We need the middle body of a servo motor, 2,500 a year, to hold the stator's steel stack against 14.3 N m at 100 °C and pass its heat to still air. From the front joint face, the stack, 120.2 mm in diameter and 35 mm long, starts 7.5 mm back, and the rear joint lies at 49.5 mm. The front neighbour enters with a spigot of 118.05 mm, the rear one with 120.05 mm, both 3.5 mm long and sealed by O-rings of 1.5 mm cord. The rear neighbour is 130 mm square with corners cut back 23.5 mm, the front one 1 mm larger all round. Four M5 screws run through from end to end on a 139 mm circle, at 30°, 120°, 210° and 300°. Splashes must stay out.

Outline and screw holes are the same at every section, so I saw the frame from an aluminium extrusion, which also conducts the heat well. The bores are machined in one chucking, and the outer edges of both ends are broken by 0.3 mm.

The rear bore is 120 mm, 0.2 mm under the stack. Heated to 220 °C it opens by about 0.55 mm and drops over. At 100 °C aluminium outgrows steel by 80 K × 11e-6 × 120 mm = 0.11 mm, so 0.09 mm of grip remains and no pin is needed. The front bore is 118 mm, and its 1 mm shoulder sets the stack's place. Shrinking opens both registers by an estimated 0.1 mm, which lets the spigots in.

The corner notches have a 12 mm root radius, which leaves 3.7 mm of wall outside the rear bore, and less beside its O-ring seat. Each mouth has a 1.15 mm deep seat for its O-ring. The screw holes are 6.2 mm, and shallow grooves run along the four flats.

The part in build123d (millimetres):

```python
"""Stator frame. The front joint face is z = 0, and the frame runs back from it to z = -49.5.

RING_AT, SHIELD_AT, FRAME_AT and STACK_AT are places along the whole motor, counted from its mounting face, 165.5 ahead of that joint.
"""

from build123d import *

GASKET_T = 0.5  # each of the two sheet gaskets in the gearbox ahead of the frame
EDGE_BREAK = 0.3  # on the cut edges that a hand meets
CASE_L = 82
RING_W = 32
SHIELD_L = 50.5
FRAME_L = 49.5
RING_AT = -CASE_L - GASKET_T - RING_W / 2
SHIELD_AT = RING_AT - RING_W / 2 - GASKET_T
FRAME_AT = SHIELD_AT - SHIELD_L
MOTOR_W, NOTCH_AT, NOTCH_R, LUG_R = 130, 41.5, 12, 1.2
SCREW_CIRCLE = 139
TIE_ANGLE = 30
SIDE_GROOVE, TOP_GROOVE = (24.5, 7, 4), ((12, 17.5, 23, 28.5), 3, 2.5)  # offsets, width, depth
STATOR_D = 120
FRONT_SPIGOT_D = 118
FRAME_HOLE = 6.2
CORD_SEAT = (4, 1.15)
STACK_AT = -173


def outline(points, plane=Plane.XY):
    """A closed outline through (x, y) or (x, y, corner)."""
    with BuildSketch(plane) as sketch:
        turn = sum(a[0] * b[1] - a[1] * b[0] for a, b in zip(points, points[1:] + points[:1]))
        Polygon(*[p[:2] for p in (points if turn > 0 else points[::-1])], align=None)
        for x, y, corner in (p for p in points if len(p) > 2):
            vertex = sketch.vertices().sort_by_distance((x, y))[0]
            fillet(vertex, corner) if corner > 0 else chamfer(vertex, -corner)
    return sketch.sketch


def section(points):
    """Half the section of a turned shape, from (diameter, z, corner)."""
    return outline([(d / 2, *rest) for d, *rest in points], Plane.XZ)


def quarters(points):
    return [(x * c - y * s, x * s + y * c, *corner) for c, s in ((1, 0), (0, 1), (-1, 0), (0, -1)) for x, y, *corner in points]


def motor_points(over=0.0, edge=LUG_R):
    half, notch = MOTOR_W / 2 + over, NOTCH_AT + over
    return quarters([(half, notch, edge), (notch, notch, NOTCH_R - over), (notch, half, edge)])


def face_rim(part, plane):
    """The outer wire of a piece's largest face in that plane."""
    faces = [f for f in part.faces().filter_by(plane) if abs(plane.to_local_coords(f.center()).Z) < 0.01]
    return max(faces, key=lambda f: f.area).outer_wire()


def cord_seat(d, face, way):
    """The mouth of a register, with the seat of its O-ring; way points into the piece."""
    return [(d + CORD_SEAT[0], face), (d + CORD_SEAT[0], face + way * CORD_SEAT[1]), (d, face + way * CORD_SEAT[1], -0.3)]


def frame_profile():
    with BuildSketch() as profile:
        add(outline(motor_points()))
        with GridLocations(MOTOR_W, 2 * SIDE_GROOVE[0], 2, 2):
            RectangleRounded(2 * SIDE_GROOVE[2], SIDE_GROOVE[1], 1, mode=Mode.SUBTRACT)
        for offset in TOP_GROOVE[0]:
            with GridLocations(2 * offset, MOTOR_W, 2, 2):
                RectangleRounded(TOP_GROOVE[1], 2 * TOP_GROOVE[2], 1, mode=Mode.SUBTRACT)
        with PolarLocations(SCREW_CIRCLE / 2, 4, TIE_ANGLE):
            Circle(FRAME_HOLE / 2, mode=Mode.SUBTRACT)
    return profile.sketch


FRAME_BORE = (cord_seat(FRONT_SPIGOT_D, 0, -1) + [(FRONT_SPIGOT_D, STACK_AT - FRAME_AT), (STATOR_D, STACK_AT - FRAME_AT)]
              + cord_seat(STATOR_D, -FRAME_L, 1)[::-1])

with BuildPart() as frame:
    extrude(frame_profile(), -FRAME_L)
    chamfer([edge for z in (0, -FRAME_L) for edge in face_rim(frame.part, Plane.XY.offset(z)).edges()], EDGE_BREAK)
    revolve(section([(0, 0)] + FRAME_BORE + [(0, -FRAME_L)]), Axis.Z, mode=Mode.SUBTRACT)

result = frame.part
```
